Electronics in a towed body must stay dry at 1,000 m, where the sea presses with 10 MPa, and each housing is proved at 15 MPa; five housings a year need this wall between two end caps. Each cap has a 200 mm flange, a spigot 173.9 in diameter and 32 long with two O-rings for a 174 bore, and six M6 screws on a 187 circle that reach 10 mm past the flange. Measured from the aft flange face, the electronics reach to 410 and include a 171.8 disc that must shed 45 W through a thin gap, and two split clamps, 30 wide and bored to 197, are centred at 45 and 320 and must stop the housing from sliding on a bare stainless frame.

Outside pressure, sea water and contact with stainless steel point to titanium. Grade 2 hollow bar is turned all over.

The length is 450 mm: 410 for the electronics, 8 to spare and 32 for the far spigot. The 172 mm bore leaves 0.1 mm round the disc, thin enough to pass its heat. It opens to 174 mm for 35 mm at each end, so the O-rings slide only on the seal bores. A 1 mm lead-in protects them as they enter.

The outside is 200 mm, like the caps. Two grooves, 197 mm in diameter and 31 wide, take the clamps, and their shoulders stop the tube from sliding. The aft groove overlaps a seal bore, where 11.5 mm of wall is left. Hoop stress there is 91 MPa at depth and 136 at proof, about half of yield.

Six M6 holes in each end are tapped 14 mm deep, blind, so they open no leak path.

The part in CadQuery (millimetres):

```python
"""Pressure tube. Rated 10 MPa, proved at 15. Turned all over from hollow bar: the bore is 172 H8, the seal bores are 174 H8."""

import cadquery as cq

HOUSING_X = 675
HOUSING_D = 200
HOUSING_BORE = 172
TUBE_L = 450
SEAL_D = 174
SEAL_L = 35
LID_PCD, LID_SCREWS = 187, 6
CLAMP_X = [720, 995]
CLAMP_T = 30
WAIST_D, WAIST_W = 197, CLAMP_T + 1  # the clamps lie in these grooves of the tube
PITCH = {3: 0.5, 4: 0.7, 5: 0.8, 6: 1, 8: 1.25, 10: 1.5, 12: 1.75, 16: 2, 20: 2.5}


def half_section(points):
    """The (radius, z) outline of a turned piece."""
    return cq.Workplane("XZ").polyline(points).close()


def drill_depth(thread, length, pitch=None):
    """A blind thread is drilled three pitches deeper than it is tapped."""
    return length + 3 * (pitch or PITCH[thread])


def tapped_hole(thread, length):
    """A blind tapped hole below z = 0, with the drill's point."""
    core, depth = (thread - PITCH[thread]) / 2, drill_depth(thread, length)
    return half_section(
        [(0, 1), (thread / 2, 1), (thread / 2, -length), (core, -length), (core, -depth), (0, -depth - 0.6 * core)]
    ).revolve(360, (0, 0, 0), (0, 1, 0))


LID_THREAD = 14
LEAD_IN, LEAD_IN_L = 1, 2.5  # for the O-rings
WAISTS = [x - HOUSING_X for x in CLAMP_X]
TUBE_MOUTH = [(HOUSING_BORE / 2, SEAL_L + 4), (SEAL_D / 2, SEAL_L), (SEAL_D / 2, LEAD_IN_L), (SEAL_D / 2 + LEAD_IN, 0), (HOUSING_D / 2, 0)]


def ring(bore, outside, height):
    return cq.Workplane("XY").circle(outside / 2).circle(bore / 2).extrude(height)


tube = half_section(TUBE_MOUTH + [(r, TUBE_L - z) for r, z in reversed(TUBE_MOUTH)]).revolve(360, (0, 0, 0), (0, 1, 0))

for z in WAISTS:
    tube = tube.cut(ring(WAIST_D, HOUSING_D + 2, WAIST_W).translate((0, 0, z - WAIST_W / 2)))

lid_hole = tapped_hole(6, LID_THREAD).val()
for z, way in ((0, -1), (TUBE_L, 1)):
    end = cq.Workplane(cq.Plane(origin=(0, 0, z), xDir=(1, 0, 0), normal=(0, 0, way)))
    tube = tube.cut(end.polarArray(LID_PCD / 2, 0, 360, LID_SCREWS).eachpoint(lambda loc: lid_hole.moved(loc)))

result = tube
```
